Two live copper bars run side by side inside a transformer's oil tank. Each is 30 mm high and only 4 mm thick, and they lie in one upright plane with their centrelines 41 mm apart. We want a brace, made as a pair of like pieces, one in front of the bars and one behind, that keeps them in line during a short circuit.

At a 7.5 kA fault, whose first crest may reach 19 kA, the bars push each other apart with about 1.8 N/mm, or 460 N over their common 258 mm. If they stand 4 mm out of line, 460 × 4 / 41 = 45 N drives each sideways.

From the bars' faces there are 20 mm to an earthed steel rib in front and 32 mm to the neutral bar behind. Metal that is neither live nor earthed would discharge in the oil. The bars belong to different phases at 480 V. The oil gets hot, and the brace is never serviced. 600 pieces a year.

Edge to edge, the bars are stiff against each other; sideways they are thin, and that is where they need help. Two flat strips, bolted together with the bars between them, hold both in one plane.

The strips touch two phases at once, so they are G10 laminate, which insulates and keeps its strength in hot oil. They are routed from 10 mm sheet. That thickness leaves 10 mm of oil to the steel rib. Bending is slight: 45 × 31.5 / (30 × 10² / 6) = 3 MPa.

Each strip is 30 mm wide and 128 mm long. The bars take up the middle 71 mm. Beyond them are two 6.6 mm holes, 104 mm apart, for M6 bolts of glass-epoxy, because steel ones would float between live and earth. The bolts pass 13.5 mm clear of the bars, so no hole is needed in the copper.

Both strips are alike and have no front or back, so they can't be fitted wrongly.

The model, in CadQuery:

```python
"""Lead cleat. A pair braces the two long links against each other in a short circuit."""

import cadquery as cq

CLEAR = {5: 5.5, 6: 6.6, 8: 9, 10: 11, 12: 13.5, 16: 17}
LEAD_CLEAT_L = 128
LEAD_CLEAT_W = 30
LEAD_CLEAT_T = 10
LEAD_CLEAT_BOLTS = 104

result = (
    cq.Workplane("XY")
    .box(LEAD_CLEAT_W, LEAD_CLEAT_L, LEAD_CLEAT_T, centered=(True, True, False))
    .faces(">Z")
    .workplane()
    .pushPoints([(0, -LEAD_CLEAT_BOLTS / 2), (0, LEAD_CLEAT_BOLTS / 2)])
    .hole(CLEAR[6])
)
```
